This is the fixed axle of a wire-guiding pulley in a saw. All places are measured along the axis from the wire's plane.
- The pulley turns on two ball bearings, 15 x 32 x 9 mm, with a 4 mm spacer between their inner rings. The stack reaches from -11 to +11 mm.
- The inner rings stand still and are 20.4 mm across their outside. The outer rings and the hub turn.
- The carrier offers a flat seat at -25 mm, with an M8 thread on the axis.
- One M8 screw comes from the front through a cap, which must clamp the inner rings.
- The wire pulls with up to 100 N across the axis, always from much the same side.
- A worn pulley is changed from the front by that one screw.
- Coolant spray reaches the place.
- Eight per machine, 480 a year.

One screw has to clamp the bearings and hold the pulley square on its carrier, so the axle is a stepped sleeve round that screw. I turn it from 304 bar, which stands the coolant, and part it off.

The bearing seat is 14.99 mm, so the rings slide on by hand. That is enough, as the inner rings stand still under a load from one side. The seat ends at +10.5 mm, 0.5 mm short of the bearings, so that the cap presses on the ring and not on the axle. Each ring may be 0.12 mm under its width, and two such rings end at +10.76 mm, which still leaves 0.26 mm. With a gap of only 0.2 mm, the axle's end would stand 0.04 mm beyond them, take the screw's force and leave them loose.

Behind the bearings a 19 mm shoulder touches only the inner ring. It is 2 mm long and keeps the wider foot off the turning outer ring.

The foot is 24 mm across. The wire tilts it with 100 N x 25 mm = 2.5 N m, and about 740 N of screw force keeps its joint closed, little for an M8. The 8.5 mm bore clears the screw.

The model, in CadQuery:

```python
"""Pulley axle."""

import cadquery as cq

PULLEY_OUT = 25
AXLE_END = 10.5
PULLEY_SCREW_HOLE = 8.5

result = (
    cq.Workplane("XY", origin=(0, 0, -PULLEY_OUT))
    .circle(24 / 2)
    .extrude(PULLEY_OUT - 13)
    .faces(">Z")
    .edges()
    .chamfer(0.3)
    .faces(">Z")
    .workplane()
    .circle(19 / 2)
    .extrude(13 - 11)
    .faces(">Z")
    .edges()
    .chamfer(0.3)
    .faces(">Z")
    .workplane()
    .circle(14.99 / 2)
    .extrude(11 + AXLE_END)
    .faces(">Z")
    .workplane()
    .hole(PULLEY_SCREW_HOLE)
    .faces("<Z or >Z")
    .edges()
    .chamfer(0.3)
)
```
